- Holds a small gearmotor down on a robot's circuit-board deck. It must come off with a small screwdriver.
- The deck is 1.6 mm thick, with two 2.2 mm holes 18.5 mm apart, one on each side of the motor's axis. Datum: the line through these holes.
- The motor's can lies on a flat: 10 mm high, 12 mm wide, with round sides. The gearbox begins 4.5 mm from the datum toward the wheel, with a 12 by 10 mm plate, 0.7 mm thick. Open gears follow.
- The tyre begins 9 mm from the datum. A cell holder stands 13 mm to one side of the motor's axis.
- Loads: 44 N mm of reaction at stall, and up to 76 N along the shaft when a wheel is pushed on or pulled off.
- 10,000 a year.

The push and pull on the wheel is the largest load, and the gearbox's rear plate is the nearest edge to catch. Cradle ribs stand behind it and two keepers ahead, with 0.1 mm of play each way where their draft begins. At the roof the draft leaves about 0.06 mm in all, so the plate still goes in. The keepers overlap it by about 0.4 mm a side, so 76 N gives roughly 11 MPa, which nylon stands.

The rest is a saddle with a 1.4 mm roof and 1.1 mm legs. It is made 0.15 mm short, so the M2 screws bow the roof and press the can down, with an estimated 30 N. On a flat 6.6 mm wide that resists 30 × 3.3 = 99 N mm, against 44. The roof is relieved by 0.25 mm over the gearbox, but only 10.8 mm wide. When it bows, it bears on the can and also touches the upper corners of the 12 mm plate. These lie further out than 3.3 mm, so the sum still holds.

Each ear has a pocket that keeps an M2 nut from turning, so one screwdriver from below is enough. The ears end 12.85 mm out. The saddle's open ends lean 3°, so that the two mould halves shut there without rubbing.

The part in CadQuery (millimetres):

```python
"""Motor bracket. A saddle over the motor's can. The gearbox's rear plate lies between a cradle rib and two keepers, at +y."""

import math

import cadquery as cq

M2_CLEAR = 2.2
DRAFT = 1
FINE_DRAFT = 0.6
SHUT_OFF = 3  # lean of the edges where a mould's halves shut on each other
MOTOR_W = 12
MOTOR_H = 10
GEARBOX_L = 9
MOTOR_FACE_Y = 39
PLATE_T = 0.7
BRACKET_Y, BRACKET_L, BRACKET_WALL, BRACKET_ROOF = 25.5, 13, 1.1, 1.4
BRACKET_PLAY, ROOF_RELIEF = 0.2, 0.25
BRACKET_GAP = 0.15  # under the ears; the screws close it, which bows the roof and presses the motor to the deck with 30 N
EAR_X, EAR_R, EAR_H, EAR_FLOOR, EAR_GAP = 9.25, 3.6, 4.4, 2.4, 2.4
NUT_AF = 4
NUT_PLAY = 0.1
CRADLE_T, KEEPER_REACH, PLATE_PLAY = 1, 0.6, 0.1


def row(count, pitch):
    return [(k - (count - 1) / 2) * pitch for k in range(count)]


BRACKET_EARS = [(EAR_X, 0), (-EAR_X, 0)]
BRACKET_SPAN = MOTOR_W + 2 * BRACKET_PLAY
BRACKET_ROOM = MOTOR_H - BRACKET_GAP


def bracket_ends():
    """The saddle from the side: its two open ends lean in toward the roof."""
    height = BRACKET_ROOM + BRACKET_ROOF
    foot = BRACKET_L / 2
    top = foot - height * math.tan(math.radians(SHUT_OFF))
    return cq.Workplane("YZ").polyline([(-foot, 0), (foot, 0), (top, height), (-top, height)]).close()


def flared_block(width, length, height):
    """A block with sharp corners that widens toward the roof by the fine draft."""
    growth = 2 * height * math.tan(math.radians(FINE_DRAFT))
    return (
        cq.Workplane("XY")
        .rect(width, length)
        .workplane(offset=height)
        .rect(width + growth, length + growth)
        .loft(ruled=True)
    )


plate_y = MOTOR_FACE_Y - GEARBOX_L - BRACKET_Y

bracket = (
    cq.Workplane("XY")
    .rect(BRACKET_SPAN + 2 * BRACKET_WALL, BRACKET_L)
    .extrude(BRACKET_ROOM + BRACKET_ROOF, taper=FINE_DRAFT)
    .faces(">Z")
    .edges("|Y")
    .fillet(BRACKET_WALL)
)
ears = cq.Workplane("XY").slot2D(2 * EAR_X + 2 * EAR_R, 2 * EAR_R).extrude(EAR_H, taper=DRAFT)
room = cq.Workplane("XY").rect(BRACKET_SPAN, BRACKET_L + 2).extrude(BRACKET_ROOM, taper=FINE_DRAFT)

# the roof stands clear of the gearbox, except at the upper corners of its rear plate
relief = (
    cq.Workplane("XY", origin=(0, 0, BRACKET_ROOM))
    .center(0, plate_y - PLATE_PLAY + BRACKET_L / 2)
    .rect(BRACKET_SPAN - 2 * KEEPER_REACH - 0.4, BRACKET_L)
    .extrude(ROOF_RELIEF, taper=30)
)

bracket = bracket.union(ears).cut(room).cut(relief)

# cradle ribs on the can's round sides
can = (
    cq.Workplane("XZ", origin=(0, 0, MOTOR_H / 2 - BRACKET_GAP))
    .circle(MOTOR_W / 2 + BRACKET_PLAY / 2)
    .extrude(BRACKET_L / 2, both=True)
)
rib = flared_block(BRACKET_SPAN + BRACKET_WALL / 2, CRADLE_T, MOTOR_H / 2 - 0.5)
for y in row(2, 2 * (plate_y - PLATE_PLAY) - CRADLE_T):
    bracket = bracket.union(rib.translate((0, y, MOTOR_H / 2 + 1)).cut(can))

# keepers ahead of the rear plate
keeper = flared_block(2 * KEEPER_REACH, BRACKET_L / 2, BRACKET_ROOM + 0.1)
for x in row(2, BRACKET_SPAN):
    bracket = bracket.union(keeper.translate((x, plate_y + PLATE_T + PLATE_PLAY + BRACKET_L / 4, 0)))

bracket = bracket.intersect(bracket_ends().extrude(EAR_X + EAR_R + 1, both=True))

# pockets for the M2 nuts, open at the tip of each ear
pocket = (
    cq.Workplane("XY")
    .polygon(6, (NUT_AF + NUT_PLAY) / math.cos(math.radians(30)))
    .extrude(EAR_H - EAR_FLOOR)
    .rotate((0, 0, 0), (0, 0, 1), 30)
    .union(cq.Workplane("XY").box(EAR_R + 1, EAR_GAP, EAR_H - EAR_FLOOR, centered=(False, True, False)))
    .translate((EAR_X, 0, EAR_FLOOR))
)
holes = cq.Workplane("XY").pushPoints(BRACKET_EARS).circle(M2_CLEAR / 2).extrude(EAR_H)

result = bracket.cut(pocket).cut(pocket.rotate((0, 0, 0), (0, 0, 1), 180)).cut(holes)
```
